The bottom of a wide drawer is a 3 mm sheet, 690 x 400 mm between the panels that hold its edges, and carries 5 kg. It needs a support under its middle, running from front to back. 15,000 a year.

- Front and back panels: inner faces 400 mm apart.
- At 7.5 mm below the sheet, the front has a headed cam bolt 16 mm right of the middle and a 6 mm dowel 16 mm left. The bolt suits a 15 mm cam centred 34 mm from the front's inner face; the dowel stands out 22 mm.
- At the same level, 3.5 x 35 screws come through the 12 mm back, 16 mm either way.
- It must stay within 20 mm below the sheet, the box's lower edge.
- The sheet slides in over it during assembly, so nothing may stand up in its way.

Carried only at front and back, the 3 mm sheet would sag up to 5 x 49 x 400³ / (384 x 3,000 x 1,550) = 9 mm under 5 kg. With a support in the middle, each half has only 315 mm to span sideways.

I saw it from 15 mm MDF, 60 x 400 mm. Taking about half the load, 25 N, it bends by 5 x 25 x 400³ / (384 x 3,000 x 16,900) = 0.4 mm. It ends 5 mm above the box's lower edge.

The 60 mm width leaves 14 mm of board from each fixing's centre to the edge. The cam goes into the underside, 12 mm deep, so the upper face is unbroken and the sheet slides over it freely. It can also be turned from below once the front is on. At the rear, two 2.5 mm pilots run 23.5 mm deep. One coat of sealer finishes it.

The part in OpenSCAD (millimetres):

```openscad
// Bottom support, upper face up: y = 0 is the front's inner face, z = 0 the level of the fixings, 7.5 mm below the sheet.

$fn = 96;

BOARD = 15;
THIN = 12;
BOX_D = 400;
SUPPORT_W = 60;
GRID = 32;
CAM_D = 15;
CAM_IN = 34;
CAM_DEEP = 12;
CAM_RAMP_R = 5;
BOLT_PASSAGE = 8;
DOWEL_L = 30;
BOX_DOWEL_D = 6;
DOWEL_IN = 8;
SPARE = 0.5;
BOX_SCREW = [3.5, 35];  // diameter, length
PILOT = 2.5;
HANDS = [-1, 1];

EPS = 0.01;

// hole from the front end, along +y
module front_hole(x, d, depth) {
    translate([x, -EPS, 0])
        rotate([-90, 0, 0])
            cylinder(d = d, h = depth + EPS);
}

module support() {
    difference() {
        translate([-SUPPORT_W / 2, 0, -BOARD / 2])
            cube([SUPPORT_W, BOX_D, BOARD]);

        // cam and its bolt passage
        translate([GRID / 2, CAM_IN, -BOARD / 2 - EPS])
            cylinder(d = CAM_D, h = CAM_DEEP + EPS);
        front_hole(GRID / 2, BOLT_PASSAGE, CAM_IN - CAM_RAMP_R);

        // edge dowel
        front_hole(-GRID / 2, BOX_DOWEL_D, DOWEL_L - DOWEL_IN);

        // pilot holes, measured from the outside of the back panel
        for (h = HANDS)
            translate([h * GRID / 2, BOX_D + THIN, 0])
                rotate([90, 0, 0])
                    cylinder(d = PILOT, h = BOX_SCREW[1] + SPARE);
    }
}

support();
```
